A sprung plastic flap on an outdoor socket turns on this part. Datum: the middle plane between two plastic ears.
- Ears: from 11.4 to 16.6 on each side, with 4.9 holes. The right one is sunk 7.2 across and 2 deep from outside.
- Flap: 22.2 wide, bore 5.3; it must turn freely. A nylon spacer, bore 5.3, sits inside it.
- Load: 50 N across the middle.
- It goes in from the right, pushing out a short assembly pin, and must not turn or creep out afterwards. Nothing may stand proud of the ears.
- Rain, -25 to 40 °C.
- 100,000 a year.

At this volume a headed pin wastes no metal and needs no separate clip, so it is cold headed from C10C and zinc plated against rain.

The shank is 5 across: 0.1 over the ears' holes, for the press fit, and 0.3 under the flap's bore, for free turning. A knurl under the head, drawn plain, bites into the right ear so the pin does not turn.

The 7 × 2 head fills its recess flush. The shank is 31 long, ending 0.2 inside the left ear's outer face. Its last millimetre tapers to 4.2, which finds the second hole and pushes the assembly pin ahead of it. The head has a slot 1.4 wide and 0.8 deep.

Strength is ample: 50 N in the middle of a 22.8 span bends it at about 23 MPa.

The model, in OpenSCAD:

```openscad
// Hinge pin. Pressed into both ears.
// Z runs along the pin, to the right; z = 0 is the underside of the head, 14.6 right of the middle plane between the ears.

$fn = 96;

PIN_D = 5;
PIN_L = 31;
PIN_TIP_D = 4.2;
PIN_TIP_L = 1;
HEAD_D = 7;
HEAD_H = 2;
SLOT_W = 1.4;
SLOT_DEPTH = 0.8;
EDGE = 0.3;

// the knurl under the head, which bites into the right ear, is drawn plain
module pin() {
    difference() {
        rotate_extrude()
            polygon(concat(
                [[0, -PIN_L], [PIN_TIP_D / 2, -PIN_L], [PIN_D / 2, PIN_TIP_L - PIN_L], [PIN_D / 2, 0],
                 [HEAD_D / 2, 0]],
                [for (a = [0 : 7.5 : 90])
                    [HEAD_D / 2 - EDGE + EDGE * cos(a), HEAD_H - EDGE + EDGE * sin(a)]],
                [[0, HEAD_H]]
            ));
        translate([0, 0, HEAD_H])
            cube([HEAD_D + 1, SLOT_W, 2 * SLOT_DEPTH], center = true);
    }
}

pin();
```
